This hinged cap holds an ultrasound probe's 30 mm neck down in a 60 mm long cradle and is opened by a gloved hand; a key stops the neck only toward the patient, so the cap must hold it against 50 N backward, and 30 are needed a year. From the neck's axis and the cradle's rear end, the cradle's top lies 5 mm below the axis, its hinge lug runs from 14 to 46 mm along, from the neck to 24.5 mm to one side and up to 4 mm above the axis, and 3 mm pins stick out 13 mm from both its ends, level with the axis and 20.5 mm to the side. On the other side an M4 thread lies 17 mm along and 20 mm out, a skirt stands out to 26.5 mm, and a mark on the neck 44 mm along must stay visible; the closing screw, which has an 8 mm head 15.5 mm high with a 16 mm knob on top, and below it 12 mm of 3 mm shank and then 6 mm of M4, must not get lost.

Hinge, bore, window and finger tab in one piece suit nylon powder printing at this number.

The cap is 60 mm long with a 30 mm bore and stops 1 mm above the cradle, so the screw pulls it onto the neck and not onto metal. Its screw at 250 N presses the neck with 250 × 40.5/20.5 = 490 N; friction of 0.1 above and below holds 98 N. Below the hinge pin its corner is round, with a radius of 5 mm. That keeps it 0.5 mm off the neck while it swings; a square corner would strike the probe. A notch with 0.3 mm at each end takes the lug.

The screw bears on a flat 7 mm above the axis, and a threaded insert below it keeps the screw captive. A tab 10 mm wide hangs down past the skirt, 0.5 mm clear, for a finger to lift. An 8 mm window shows the mark.

CAD program (FreeCAD, mm):

```python
"""Clamp cap. The neck's axis lies at y = 0, z = 224, the cradle's rear end at x = -20; x runs toward the patient."""

import math

import FreeCAD as App
import Part
from FreeCAD import Vector

CLEAR = {2: 2.4, 3: 3.4, 4: 4.5, 5: 5.5, 6: 6.6, 8: 9, 12: 13}  # ISO 273
UP = Vector(0, 0, 1)
RIGHT = Vector(1, 0, 0)
LID_T = 2
GRIP_Z = 224
NECK_D = 30
CRADLE_X, CRADLE_HALF, CRADLE_Z, CLAMP_TOP, CLAMP_HINGE, CLAMP_SCREW = (-20, 40), 24.5, (201, 219), 246, (20.5, GRIP_Z), (-3, -20)
CLAMP_SEAT = 231
HINGE_R = 5
CLAMP_LIP = 234  # over the cradle's lug the cap's bore ends in a flat land


def block(x, y, z):
    return Part.makeBox(x[1] - x[0], y[1] - y[0], z[1] - z[0], Vector(x[0], y[0], z[0]))


def drill(way, point, d, depth):
    """A hole's cylinder, from a point on a face whose outward normal is way."""
    return Part.makeCylinder(d / 2, depth, Vector(*point), way * -1)


def outline(points, radii, x):
    """A polygon in y, z at x whose corners have each its own radius."""
    corners = [Vector(x, y, z) for y, z in points]
    ends, arcs = [], []
    for i, (p, r) in enumerate(zip(corners, radii)):
        if not r:
            ends.append((p, p))
            arcs.append(None)
            continue
        u = (corners[i - 1] - p).normalize()
        v = (corners[(i + 1) % len(corners)] - p).normalize()
        angle = u.getAngle(v) / 2
        t = r / math.tan(angle)
        start, end = p + u * t, p + v * t
        middle = p + (u + v).normalize() * (r / math.sin(angle) - r)
        ends.append((start, end))
        arcs.append(Part.Arc(start, middle, end).toShape())
    edges = []
    for i, arc in enumerate(arcs):
        if arc:
            edges.append(arc)
        edges.append(Part.LineSegment(ends[i][1], ends[(i + 1) % len(ends)][0]).toShape())
    return Part.Face(Part.Wire(edges))


def prism(points, radii, span):
    """Extrudes an outline along x."""
    return outline(points, radii, span[0]).extrude(RIGHT * (span[1] - span[0]))


LUG_X = (CRADLE_X[0] + 14, CRADLE_X[1] - 14)

(x0, x1), half, low, pin = CRADLE_X, CRADLE_HALF, CRADLE_Z[1] + 1, CLAMP_HINGE[0]
p = prism([(-half, low), (half, low), (half, 228), (1, CLAMP_TOP), (-14, CLAMP_TOP), (-half, 238)], (1, 3, 4, 20, 6, 5), CRADLE_X)
p = p.cut(drill(RIGHT, (x1, 0, GRIP_Z), NECK_D, x1 - x0))
# below its pin the cap is round, so that it swings past the probe
swing = block(CRADLE_X, (-NECK_D / 2, pin), (low, GRIP_Z))
swing = swing.cut(drill(RIGHT, (x1, *CLAMP_HINGE), 2 * HINGE_R, x1 - x0))
p = p.cut(swing)
notch = (LUG_X[0] - 0.3, LUG_X[1] + 0.3)
p = p.cut(block(notch, (NECK_D / 2 - 2, half), (low, CLAMP_TOP)))
p = p.cut(block(notch, (0, half), (low, CLAMP_LIP)))
p = p.cut(drill(RIGHT, (x1, *CLAMP_HINGE), 3.2, x1 - x0))
p = p.cut(block((CLAMP_SCREW[0] - 5, CLAMP_SCREW[0] + 5), (-half, CLAMP_SCREW[1] + 5), (CLAMP_SEAT, CLAMP_TOP)))
p = p.cut(block((20, 28), (-half, 0), (233, 240)))  # window on the probe's mark
inner = -half - LID_T - 0.5
tab = [(-half + 1, CLAMP_SEAT), (inner - 3, CLAMP_SEAT), (inner - 3, 194), (inner, 194), (inner, low + 1), (-half + 1, low + 1)]
p = p.fuse(prism(tab, (0, 3, 1, 1, 0, 0), (CLAMP_SCREW[0] - 5, CLAMP_SCREW[0] + 5))).removeSplitter()  # finger tab
p = p.cut(drill(UP, (*CLAMP_SCREW, CLAMP_SEAT), CLEAR[4], CLAMP_SEAT - low))
p = p.cut(drill(UP, (*CLAMP_SCREW, CLAMP_SEAT), 5, 4))  # for the insert that keeps the screw captive

result = p.removeSplitter()
Part.show(result)
```
